An optical encoder reads a glass disc on a motor's shaft, and this part holds its circuit board at the right distance and keeps dirt off the disc. Its seat, the datum, is a flat steel sheet inside a 34.3 mm rim that stands 1.5 mm above it. An 8.4 mm hub turns through the middle and widens to 16 mm from 2.5 mm up; the disc, 22 mm across, ends at 5 mm, and a sensor 1 mm high under the 32 × 1.2 mm board must stay 1 mm from it. M2 threads lie below the sheet, 13.8 mm from the axis at 90°, 225° and 315°; 100,000 a year are needed.

Disc, air gap and sensor add up to 5 + 1 + 1 = 7 mm, so the board's ledge stands 7 mm above the seat. That height is the size that matters, and glass-filled PBT holds it well in a mould. Moulding also gives floor, wall and bosses in one shot.

The carrier is a cup 34.1 mm across, which the rim centres with 0.1 mm of play on each side. Its wall is about 1.6 mm thick. The board lies on a ledge and inside a rim 1 mm high, which centres it. A 1.2 mm floor covers the space under the disc, with a 9.4 mm hole for the hub.

Three bosses rise to the ledge, and the screws pass through them into the threads below, so one set of screws clamps everything. At 4.4 mm across, the bosses clear the disc by 0.6 mm. Walls, bosses and holes are drafted, so the cup leaves a plain two-plate mould parted at its underside.

The part in build123d (millimetres):

```python
"""Board carrier."""

import math
from build123d import *

COVER_AT = 63.5
MOULD_DRAFT = 1
SPIGOT_ID = 34.3
BOSS_R = 2.5
SHIELD_T, SHIELD_HOLE = 0.5, 9.4
CARRIER_AT, CARRIER_D, CARRIER_WALL, CARRIER_FLOOR, CARRIER_RIM = COVER_AT + SHIELD_T, SPIGOT_ID - 0.2, 1.6, 1.2, 1
BOARD_AT = 71
BOARD_D = 32
BOARD_SCREW_R = 13.8
BOARD_SCREW_HOLE = 2.2
BOARD_SCREW_ANGLES = (90, 225, 315)  # uneven, so that shield, carrier and board fit one way only
COVER_DRAFT = 0.6
ON_BASE = (Align.CENTER, Align.CENTER, Align.MIN)


def polar(r, angle):
    return (r * math.cos(math.radians(angle)), r * math.sin(math.radians(angle)))


def lean(height, angle):
    return height * math.tan(math.radians(angle))


BOARD_SCREWS = [polar(BOARD_SCREW_R, a) for a in BOARD_SCREW_ANGLES]


def rounded_corner(before, corner, after):
    """Start, middle and end of the arc that rounds a corner (x, y, radius); a sharp corner (x, y) gives itself."""
    at = Vector(*corner[:2])
    if len(corner) == 2:
        return [at]
    a, b = ((Vector(*p[:2]) - at).normalized() for p in (before, after))
    half, radius = math.acos(a.dot(b)) / 2, corner[2]
    return [at + a * radius / math.tan(half), at + (a + b).normalized() * (radius / math.sin(half) - radius), at + b * radius / math.tan(half)]


def outline(points, plane=Plane.XY):
    """A face through (x, y) or (x, y, corner radius)."""
    if sum(a[0] * b[1] - a[1] * b[0] for a, b in zip(points, [*points[1:], points[0]])) < 0:
        points = points[::-1]
    corners = [rounded_corner(points[k - 2], points[k - 1], p) for k, p in enumerate(points)]
    with BuildSketch(plane) as face:
        with BuildLine():
            for k, corner in enumerate(corners):
                Line(corners[k - 1][-1], corner[0])
                if len(corner) == 3:
                    ThreePointArc(*corner)
        make_face()
    return face.sketch


def half_section(*points):
    """A face through (radius, z), to revolve about Z."""
    return outline(points, Plane.XZ)


def cone(radius, length, draft):
    """A drafted pin or boss that narrows from z = 0 along +Z."""
    with BuildPart() as pin:
        Cone(radius, radius - lean(length, draft), length, align=ON_BASE)
    return pin.part


seat, rim, room = BOARD_AT - CARRIER_AT, BOARD_D / 2 + 0.05, CARRIER_D / 2 - CARRIER_WALL
top = seat + CARRIER_RIM
with BuildPart() as carrier:
    revolve(half_section((SHIELD_HOLE / 2, 0), (CARRIER_D / 2, 0), (CARRIER_D / 2 - lean(top, COVER_DRAFT), top), (rim + 0.03, top), (rim, seat), (room, seat),
                         (room - lean(seat, MOULD_DRAFT), CARRIER_FLOOR, 0.6), (SHIELD_HOLE / 2 + 0.03, CARRIER_FLOOR)), Axis.Z)
    with Locations(*BOARD_SCREWS):
        add(cone(BOSS_R - 0.3, seat, MOULD_DRAFT))
        add(cone(BOARD_SCREW_HOLE / 2 + lean(seat, COVER_DRAFT), seat, COVER_DRAFT), mode=Mode.SUBTRACT)

result = carrier.part
```
